Sheet for the stator stack of a two-pole, 50 Hz induction motor. The stack is 48 long, and 288,000 sheets a year are needed.

Outside, the stack is shrunk into an aluminium housing with a bore of 85.00 that reaches about 70 °C. An M4 set screw in the housing points at the axis and ends 41 from it. It must guide the stack in and stop it turning. Inside runs a rotor of 45.4 diameter, which may sit up to 0.1 off centre.

Two windings of 0.4 mm wire, a quarter turn apart, share the slots equally. The fuller one has 1,512 conductors through the stack. They are wound in by hand, over slot liners. Iron losses matter, because the motor has no fan.

With no fan, losses decide the material: electrical steel M400-50A, 0.5 thick, stamped. The outside is 85.09. Of that 0.09 interference about 0.04 is left at 70 °C. The bore is 46, an air gap of 0.3.

There are 24 slots, twelve for each winding. The fuller ones hold 126 wires, 15.8 mm² of copper in about 39 mm² of slot, which leaves room for liners and hand winding. The mouths are 2 wide, so the 0.4 wire drops in easily.

The slots widen outward from 3.6 to 5.9, which keeps the teeth nearly parallel at about 2.65. In a two-pole motor the ring behind them carries half of each pole's flux: 12 teeth x 2.65 x 2/π / 2 is 10.1, and the ring is 10.0 wide. A notch 4.2 wide, cut in to a radius of 41, takes the set screw and narrows the ring to 8.5 there.

CAD program (FreeCAD, mm):

```python
"""Stator lamination."""

import FreeCAD as App
import Part
from FreeCAD import Vector

BORE_D = 85
LAM_T = 0.5
STATOR_D = BORE_D + 0.09
STATOR_BORE = 46
NOTCH_W = 4.2
NOTCH_R = BORE_D / 2 - 1.5
SLOTS, SLOT_IN, SLOT_OUT, SLOT_NARROW, SLOT_WIDE, SLOT_MOUTH, SLOT_R = 24, 24, 32.5, 3.6, 5.9, 2, 1.5


def slot_corners():
    return [(SLOT_IN, -SLOT_NARROW / 2), (SLOT_OUT, -SLOT_WIDE / 2), (SLOT_OUT, SLOT_WIDE / 2), (SLOT_IN, SLOT_NARROW / 2)]


def slot():
    points = [Vector(x, y, 0) for x, y in slot_corners()]
    outline = Part.Face(Part.makePolygon(points + points[:1])).extrude(Vector(0, 0, LAM_T))
    corners = [
        e for e in outline.Edges
        if e.BoundBox.ZLength > LAM_T / 2 and e.CenterOfMass.x > SLOT_OUT - 0.001
    ]
    outline = outline.makeFillet(SLOT_R, corners)
    mouth = Part.makeBox(4, SLOT_MOUTH, LAM_T, Vector(STATOR_BORE / 2 - 2, -SLOT_MOUTH / 2, 0))
    return outline.fuse(mouth).removeSplitter()


slot_cutter = slot()
slots = [
    slot_cutter.rotated(Vector(0, 0, 0), Vector(0, 0, 1), i * 360 / SLOTS)
    for i in range(SLOTS)
]
notch = Part.makeBox(NOTCH_W, NOTCH_W, LAM_T, Vector(-NOTCH_W / 2, -NOTCH_R - NOTCH_W, 0))

lamination = (
    Part.makeCylinder(STATOR_D / 2, LAM_T)
    .cut(Part.makeCylinder(STATOR_BORE / 2, LAM_T))
    .cut(slots)
    .cut(notch)
    .removeSplitter()
)

result = lamination
Part.show(result)
```
